A robot's wrap-round door hangs on four swinging arms. At the end of each arm a block joins the door's side to the pivot. That makes four a robot and 600 a year.

Take the pivot's axis as the datum. The pivot is an 8 mm shoulder screw that comes through the arm from inside, with an M6 thread 11 mm long. The arm turns about 46 degrees on it at every opening, and the thread must never work loose.

The door is 4 mm PET sheet. Its inner face lies 32.2 mm outside the arm's outer face. A bush's rim of 1 mm and a washer of 1.6 mm lie between arm and block, and need a little play. The sheet has two 5 mm holes, 11 mm above and below the axis, with 9 mm washers outside. It begins to curve 20 mm in front of the axis.

In the worst case one block carries the whole door, about 40 N, and a 30 N hand. It gets wiped with ethanol.

Everything here lies around one axis, so I turn the block from 6061 bar and anodise it. It is 29.4 mm long, which leaves the pivot 0.2 mm of play beside the bush and washer.

The end at the door is 38 mm across. That backs the sheet beyond the washers, whose outer edges lie 15.5 mm from the axis, and still ends 1 mm before the sheet curves. The rest is 30 mm across.

The load acts in the arm, 36 mm from the door, and tries to tip the block. Two M4 threads, 12 mm deep and one above the other, hold it: 70 N x 36 mm / 22 mm = 115 N on a screw.

The pivot's M6 thread is 17 mm deep. An M4 hole from the side runs into it, 8 mm from the end. A set screw there locks the pivot, which the turning arm could otherwise unscrew.

The part in FreeCAD (millimetres):

```python
"""Door block. The pivot's axis is z, from the arm's end at 0 out to the door; on the robot x stands upright."""

import FreeCAD as App
import Part
from FreeCAD import Vector

BACK = Vector(0, 1, 0)
DOWN = Vector(0, 0, -1)
UP = Vector(0, 0, 1)
SIDES = (-1, 1)
HALF = 500
PLATE = 8
DOOR_T = 4
ARM_X = 455.8


def drill(point, way, d, depth):
    """A drill that enters at point, on a face that looks along way."""
    return Part.makeCylinder(d / 2, depth, point, way * -1)


def turned(profile):
    points = [Vector(x, 0, z) for x, z in profile]
    face = Part.Face(Part.makePolygon(points + points[:1]))
    return face.revolve(Vector(0, 0, 0), UP, 360)


BLOCK_X = ARM_X + PLATE + 2.8
BLOCK_L = round(HALF - DOOR_T - BLOCK_X, 1)
DOOR_BLOCK = [(0, 0), (14.5, 0), (15, 0.5), (15, 17), (18.5, 17), (19, 17.5), (19, BLOCK_L - 0.5), (18.5, BLOCK_L), (0, BLOCK_L)]
BLOCK_LOCK = Vector(0, 13, 8)  # a set screw locks the pivot

block = turned(DOOR_BLOCK)
block = block.cut(drill(Vector(0, 0, 0), DOWN, 6, 17))
block = block.cut(drill(BLOCK_LOCK + BACK * 2, BACK, 4, 15))
for s in SIDES:
    block = block.cut(drill(Vector(s * 11, 0, BLOCK_L), UP, 4, 12))

result = block
Part.show(result)
```
